- This piece is the control panel of a bench heater: it holds the electronics behind a printed film.
- Coordinates in mm: x from the centre, y up the panel from its top edge, z out of its face.
- Housing pocket: half round of radius 79.3 about y = -6.5, open upwards; a deck surface of radius 100 about y = 100, z = 1.9 sweeps up to the top edge.
- Pocket floor, on which the panel sits, in y, z: (15, -35), (-12, -24), (-28, -24), (-66, -12), (-78, -12), (-84, -7), (-100, -7).
- Housing screws of 2.9 from behind: (±68, -20, -24), (0, -72, -12).
- Control board: front at z = -9.6, screws of 2.2 at (±42, -45.5), (±22, -13).
- Displays 30 x 14 at (±42, -18.5), front at z = -2.4; clear panes 36 x 17 x 0.5 over them.
- Switch buttons, 3.5 across: (±51.5, -34.5), (±32.5, -34.5), (±32, -56.5). The film must flex 3 mm beyond each key, 12 x 10 or 16 x 10 oval.
- Light pipe, 2.8: (0, -25.5).
- Film: 0.25 thick, half round of radius 73.5 about y = -6.5, with its top edge at y = -5.
- Presses of about 4 N; wiped with ethanol.
- 3,000 are needed yearly.

The board's height decides how the keys feel, so the panel itself has to set it. I mould the panel in PC-ABS V0, with the tool opening square to its face. All bosses then draw straight, whatever the panel's tilt in the case.

The shell is 2.5 mm thick, with an outside radius of 78.5 mm that leaves 0.8 mm to the pocket at the face, and less below, where the draft widens it. Four bosses end 9.6 mm below the face and seat the board. Three larger ones take the housing screws. All their pilot holes stop 1.7 mm below the face, so no screw breaks through.

The film lies in a recess of its own thickness, with 0.3 mm round it, which protects its edge from being picked up. Under each key the face is sunk another 0.5 mm, out to 3 mm beyond the key, so the film can bend freely. The same depth seats the two panes. Centred over the displays, the panes would reach 0.5 mm into the reliefs of the four upper keys, and leave the film only 2.5 mm to flex there. So both panes and their seats lie 1.2 mm higher, at y = -17.3, with 0.5 mm of wall between seat and relief. An opening that cleared the whole display would then end 0.2 mm below the pane and leave that edge unsupported. I make the openings 12 mm high instead, so each pane rests on 1.3 mm of ledge there. A pocket 0.5 mm deep in the back of the wall takes the display, whose front reaches 0.1 mm into it. Buttons pass through 6 mm holes, with 1.25 mm all round.

CAD program (build123d, mm):

```python
"""Bezel."""

from math import cos, radians, sin, sqrt, tan
from build123d import *

UP = (Align.CENTER, Align.CENTER, Align.MIN)
FAR = 400
WALL = 2.5
DRAFT = 1.5
DECK_Z = 75
RAMP_R = 100  # the deck sweeps up to the panel
PANEL_Y, PANEL_Z, PANEL_SLOPE = -131, 92, 55
POD_R = 78.5
POD_CENTRE = -6.5
POD_FLARE = 1.5
SEAT = [(15, -35), (-12, -24), (-28, -24), (-66, -12), (-78, -12), (-84, -7), (-100, -7)]  # y, z of the bezel's seat
BEZEL_SCREWS = [(-68, -20, -24), (68, -20, -24), (0, -72, -12)]
BORDER, FILM, EMBOSS = 5, 0.254, 0.3
DISPLAYS = [(-42, -18.5), (42, -18.5)]
DISPLAY = (30, 14, 7.2)
PANE = (36, 17, 0.5)
PANE_RISE = 1.2  # the panes sit this far above the displays' middles, clear of the keys' reliefs
OPENING_H, DISPLAY_POCKET = 12, 0.5  # the openings are lower than the displays, to leave the panes a ledge
LAMP = (0, -25.5)
PIPE_D = 2.8
ARROW_Y, ARROW, RUN_Y, OVAL = -34.5, (12, 10), -56.5, (16, 10)
KEYS = {"temp down": (-51.5, ARROW_Y), "temp up": (-32.5, ARROW_Y), "time down": (32.5, ARROW_Y), "time up": (51.5, ARROW_Y),
        "start": (-32, RUN_Y), "stop": (32, RUN_Y)}
KEY_H = 9.5
KEY_GAP = 0.15
KEY_RELIEF = 3  # the film is free to bend this far round each pillow
CONTROL_Z = EMBOSS - FILM - KEY_GAP - KEY_H  # face of the control board
CONTROL_SCREWS = [(-42, -45.5), (42, -45.5), (-22, -13), (22, -13)]
PANEL = Location((0, PANEL_Y, PANEL_Z), (PANEL_SLOPE, 0, 0))
RAMP_Y = PANEL_Y + sqrt(RAMP_R**2 - (RAMP_R - PANEL_Z + DECK_Z) ** 2)


def lean(height, angle=DRAFT):
    return height * tan(radians(angle))


def across(points, half=FAR):
    """An outline in y and z, drawn out to both sides."""
    with BuildPart() as prism:
        with BuildSketch(Plane.YZ):
            Polygon(*points, align=None)
        extrude(amount=half, both=True)
    return prism.part


def ramp(t=0):
    """The hollow that sweeps from the deck up to the panel's top edge."""
    with BuildPart() as hollow:
        with Locations(Location((0, RAMP_Y, DECK_Z + RAMP_R), (0, 90, 0))):
            Cylinder(RAMP_R + t, FAR)
    return hollow.part


def pod_outline(r, top=SEAT[0][0]):
    """A half round whose sides run on, slightly flared, to the height top."""
    x, y = r * cos(radians(POD_FLARE)), POD_CENTRE - r * sin(radians(POD_FLARE))
    end = x + lean(top - y, POD_FLARE)
    with BuildSketch() as outline:
        with BuildLine():
            ThreePointArc((-x, y), (0, POD_CENTRE - r), (x, y))
            Polyline((x, y), (end, top), (-end, top), (-x, y))
        make_face()
    return outline.sketch


def before_seat(t=0):
    return across([(SEAT[0][0] + 5, 30), (SEAT[-1][0], 30), *[(y, z - t) for y, z in reversed(SEAT)], (SEAT[0][0] + 5, SEAT[0][1] - t)])


def bezel_form(t=0):
    """The panel pod's outside, or what lies t under it."""
    with BuildPart() as form:
        with BuildSketch(Plane.XY.offset(-t)):
            add(pod_outline(POD_R - t))
        extrude(amount=-40, taper=-1)
        add(PANEL.inverse() * ramp(t), mode=Mode.SUBTRACT)
        if not t:
            fillet(form.edges().group_by(Axis.Z)[-1], 1.2)
    return form.part


def overlay_outline(play=0):
    with BuildSketch() as outline:
        add(pod_outline(POD_R - BORDER + play, play - BORDER))
        fillet(outline.vertices().group_by(Axis.Y)[-1], 1.2 + play)
    return outline.sketch


def key_outline(name, inset=0):
    with BuildSketch() as key:
        if name in ("start", "stop"):
            Ellipse(OVAL[0] / 2 - inset, OVAL[1] / 2 - inset)
        else:  # the two arrows of a pair turn their round ends to each other
            Rectangle(ARROW[0] - 2 * inset, ARROW[1] - 2 * inset)
            square_end, round_end = key.vertices().group_by(Axis.X)[::1 if "down" in name else -1]
            fillet(round_end, ARROW[1] / 2 - 0.3 - inset)
            fillet(square_end, 1.2 - inset)
    return key.sketch


with BuildPart() as bezel:
    add(bezel_form())
    add(bezel_form(WALL), mode=Mode.SUBTRACT)
    add(before_seat(), mode=Mode.INTERSECT)
    extrude(overlay_outline(0.3), amount=-FILM, dir=(0, 0, 1), mode=Mode.SUBTRACT)
    for spots, outer, pilot in ((BEZEL_SCREWS, 2.9, 1.2), ([(x, y, CONTROL_Z) for x, y in CONTROL_SCREWS], 2.3, 0.9)):
        for x, y, z in spots:
            with Locations((x, y, z)):
                Cone(outer, outer + lean(-z - 2, 0.6), -z - 2, align=UP)
                Cone(pilot, pilot - lean(-z - 1.7, 0.6), -z - 1.7, align=UP, mode=Mode.SUBTRACT)
    with BuildSketch(Plane.XY.offset(-FILM)):  # seats of the panes, and a relief under each key
        with Locations(*[(x, y + PANE_RISE) for x, y in DISPLAYS]):
            RectangleRounded(PANE[0] + 0.4, PANE[1] + 0.4, 2)
        for name, at in KEYS.items():
            with Locations(at):
                add(key_outline(name, -KEY_RELIEF))
    extrude(amount=-PANE[2], mode=Mode.SUBTRACT)
    with BuildSketch(Plane.XY.offset(-WALL)):  # pockets for the displays' fronts
        with Locations(*DISPLAYS):
            RectangleRounded(DISPLAY[0] + 1, DISPLAY[1] + 1, 0.8)
    extrude(amount=DISPLAY_POCKET, mode=Mode.SUBTRACT)
    with BuildSketch():
        with Locations(*DISPLAYS):
            RectangleRounded(DISPLAY[0] + 1, OPENING_H, 0.8)
        with Locations(*KEYS.values()):
            Circle(3)
        with Locations(LAMP):
            Circle(PIPE_D / 2 + 0.1)
    extrude(amount=-WALL, mode=Mode.SUBTRACT)

result = bezel.part
```
